A small robot car carries a plug-in distance sensor at its nose. This part covers the front of the sensor's circuit board, so that pupils' fingers don't touch the conductors. Sizes are from the board's centre.

- The board is 46 x 22 mm and 1.6 mm thick. The part lies directly on its conductors, so it must insulate.
- A tab 15 mm wide runs down from the board's lower edge into a socket, whose top is 1.3 mm below that edge. The part must stay clear of the socket.
- Two round transducers, 16 mm across and 11.6 mm high, stand on the board at x = ±13 mm. They must stay free to vibrate and must look out past the part.
- The board has 2.2 mm holes at x = ±20.4, y = ±8.2 mm. M2 x 6 screws with 4 mm heads go through the upper two, into nuts 1.6 mm high behind the board.
- Indoor use; 2,000 a year.

The part is flat and must insulate, so I cut it from FR4 laminate, routed to the board's own 46 x 22 mm outline with 1.5 mm corners.

At 1.6 mm thick, the stack under the screw head is 1.6 + 1.6 + 1.6 = 4.8 mm with the nut, and a 6 mm screw passes through with 1.2 mm to spare. The transducers still stand 10 mm proud.

Their windows are 16.6 mm across. That leaves 0.3 mm all round, so the plate doesn't touch the cans and damp them. The narrowest land, between a screw hole and the plate's end, is 1.5 mm.

Only two screws are used, but I drill all four holes. The plate is then the same either way up and either face out, and can't be fitted wrongly.

The model, in build123d:

```python
"""Ultrasonic face plate.

y = 0 is the top of the socket that the board plugs into; the board's centre is at x = 0, y = 12.3.
"""

from build123d import *

SIDES = (-1, 1)  # left, right
BOARD = 1.6
M2_HOLE = 2.2
SONAR_L, SONAR_LOW, SONAR_HIGH = 46, 1.3, 23.3
SONAR_MID = (SONAR_LOW + SONAR_HIGH) / 2
CANS = [(side * 13, SONAR_MID) for side in SIDES]
CAN_D = 16
CAN_WINDOW = CAN_D + 0.6
SONAR_SCREWS = [(side * 20.4, SONAR_MID + 8.2) for side in SIDES]
SONAR_HOLES = SONAR_SCREWS + [(x, 2 * SONAR_MID - y) for x, y in SONAR_SCREWS]
MOUNT_T = 5
KEY_L = 7
KEY_SLOT = (KEY_L + 1.4, MOUNT_T + 0.3, 1)  # long, wide, radius


def rounded_outline(corners):
    """A face through corners (x, y, radius)."""
    with BuildSketch(mode=Mode.PRIVATE) as outline:
        with BuildLine():
            Polyline(*[c[:2] for c in corners], close=True)
        make_face()
        for x, y, radius in corners:
            if radius:
                fillet(outline.vertices().sort_by_distance((x, y, 0))[0], radius)
    return outline.sketch


def bare_board(corners, holes, key_slots=()):
    """Routed laminate with its holes, given as (diameter, places)."""
    with BuildPart() as board:
        with BuildSketch():
            add(rounded_outline(corners))
            for d, places in holes:
                with Locations(*places):
                    Circle(d / 2, mode=Mode.SUBTRACT)
            for at in key_slots:
                with Locations(at):
                    RectangleRounded(*KEY_SLOT, mode=Mode.SUBTRACT)
        extrude(amount=BOARD, dir=(0, 0, 1))
    return board.part


corners = [(side * SONAR_L / 2, y, 1.5) for side, y in ((-1, SONAR_LOW), (1, SONAR_LOW), (1, SONAR_HIGH), (-1, SONAR_HIGH))]

result = bare_board(corners, [(M2_HOLE, SONAR_HOLES), (CAN_WINDOW, CANS)])
```
